A soft rubber bar, 7 mm thick and 21.5 mm high, wraps the front and both front corners of a serving robot, and needs a stiff backing so that a touch anywhere ahead reaches the switches behind its middle. The robot's skirt is 484 mm wide, with corners of 105 mm radius and a front bowed to 1,150 mm. The backing must clear it by 2.5 mm after moving back its full 4 mm.

It is carried over the middle 200 mm and again on each side, between 57 and 89 mm ahead of the drive axle, always at its lower edge, 30.5 mm above the floor. The rubber's tips need holding 62 mm ahead of the axle and 41.5 mm up. The switches must trip at about 13 N; harder knocks are common. 1,500 a year are wanted.

The free stretch at each corner decides the section. Its chord, from the middle support to the side one, is about 226 mm. For a flat bar of 3 x 16 mm, taken as a straight beam, 13 N in the middle gives 13 x 226³/(48 x 210,000 x 36) = 0.4 mm, so a touch moves the carrier instead of being lost in the bar. A 2 mm bar would give more than three times as much.

I choose S355 for the knocks. The same stretch yields at about 150 N, against 100 N in S235.

One bar is bent all the way round, with inside radii of 107.5 mm at the corners and 1,152.5 mm across the front: the skirt's own radii plus the 2.5 mm gap. Straight legs run back to 57 mm ahead of the axle. A tapped M3 hole near each end takes the screw that keeps the rubber's tip from peeling.

CAD program (CadQuery, mm):

```python
"""Bumper band. Flat bar, bent to the skirt's plan, that backs the rubber all the way round."""

import math
import cadquery as cq

BASE_PLAN = (242, -260, 265, 105, 1150, 66)
BUMPER_Z0 = 30.5
BUMPER_TRAVEL, BUMPER_GAP = 4, 2.5
TIP_Y = -62
TIP_Z = 41.5
BAND = (3, 16)
BAND_END = -57


def bumper_plan(out, high, end):
    """The skirt's plan, grown by out and moved forward by the bumper's travel, ahead of end and from the underside up."""
    half, front, _, corner, bow, _ = BASE_PLAN
    x = half - corner
    y = front + bow - math.sqrt((bow - corner) ** 2 - x ** 2) - BUMPER_TRAVEL
    lean = math.asin(x / (bow - corner))
    middle = (math.pi / 2 - lean) / 2
    half, front, corner = half + out, front - out - BUMPER_TRAVEL, corner + out
    nose = (x + corner * math.sin(lean), y - corner * math.cos(lean))
    turn = (x + corner * math.cos(middle), y - corner * math.sin(middle))
    return (
        cq.Workplane("XY", origin=(0, 0, BUMPER_Z0))
        .moveTo(-half, end)
        .lineTo(-half, y)
        .threePointArc((-turn[0], turn[1]), (-nose[0], nose[1]))
        .threePointArc((0, front), nose)
        .threePointArc(turn, (half, y))
        .lineTo(half, end)
        .close()
        .extrude(high)
    )


band = bumper_plan(BUMPER_GAP + BAND[0], BAND[1], BAND_END).cut(
    bumper_plan(BUMPER_GAP, BAND[1], BAND_END)
)

# one round across the part makes the hole in each side
holes = cq.Workplane("YZ").center(TIP_Y, TIP_Z).circle(3 / 2).extrude(300, both=True)

result = band.cut(holes)
```
